An arm is lengthened by hand: a lower rail slides under a fixed upper one, and this piece locks them together on the outer side. Both rails are 20 mm square and their flanks are flush.

Take the rear fixing screw as datum. The upper rail offers two M5 fixings on its centre line, at 0 and 23 forward. Its front end is cut at 45 degrees and crosses the centre line at 36, with the lower edge longest. The lower rail's centre line is 20.3 below. In its slot sits an M5 bolt, 19 forward of datum, standing 12 out of the flank, the first 2 as a 5.8 square neck; a wing nut 6.5 high goes on it. The bolt mustn't turn while the nut is tightened. A jammed arm pulls it down with about 143 N. 300 a year.

Flush flanks mean a flat plate can bridge both rails, so it is cut from 3 mm aluminium sheet by laser and anodised. With the 6.5 nut on top, 2.5 of the bolt still stands out, so the nut has full thread.

The bolt goes through a 6.2 square hole. Its neck keys in there, and the operator needs only one hand on the wing nut. The same hole holds the lower rail up: 143 N on a neck 5.8 wide that reaches 2 into the plate is 12 MPa.

The plate is 53 long and 40.3 high, so it covers both flanks from the top of the upper rail to the bottom of the lower one. Its front edge follows the 45 degree cut. The corners a hand could catch on have a 2 mm radius. The plate is flat, so turned over it also fits the other side.

The model, in OpenSCAD:

```openscad
// Clamp plate. x runs forward and y up, from a point on the upper rail's centre line 301 behind the rear fixing screw.

$fn = 96;

SHEET = 3;
CLEAR_5 = 5.5;
RAIL = 20;
RAIL_SLOT = 6.2;
MAIN_END = 337;  // on the rail's axis; the end is mitred 45 degrees
SLIDE_PLAY = 0.3;
SLIDE_W = -RAIL - SLIDE_PLAY;
CLAMP_U = [293, 346];
CLAMP_SCREW_U = [301, 324];
WING_U = 320;
CORNER_R = 2;

eps = 0.01;

u0 = CLAMP_U[0];
u1 = CLAMP_U[1];
top = RAIL / 2;
low = SLIDE_W - RAIL / 2;

module outline() {
    offset(r = CORNER_R) offset(delta = -CORNER_R)
        polygon([
            [u0, low],
            [u1, low],
            [u1, MAIN_END - u1],
            [MAIN_END - top, top],
            [u0, top]
        ]);
}

difference() {
    linear_extrude(SHEET) outline();

    for (u = CLAMP_SCREW_U)
        translate([u, 0, -eps])
            cylinder(d = CLEAR_5, h = SHEET + 2 * eps);

    // takes the T-bolt's neck
    translate([WING_U, SLIDE_W, SHEET / 2])
        cube([RAIL_SLOT, RAIL_SLOT, SHEET + 2 * eps], center = true);
}
```
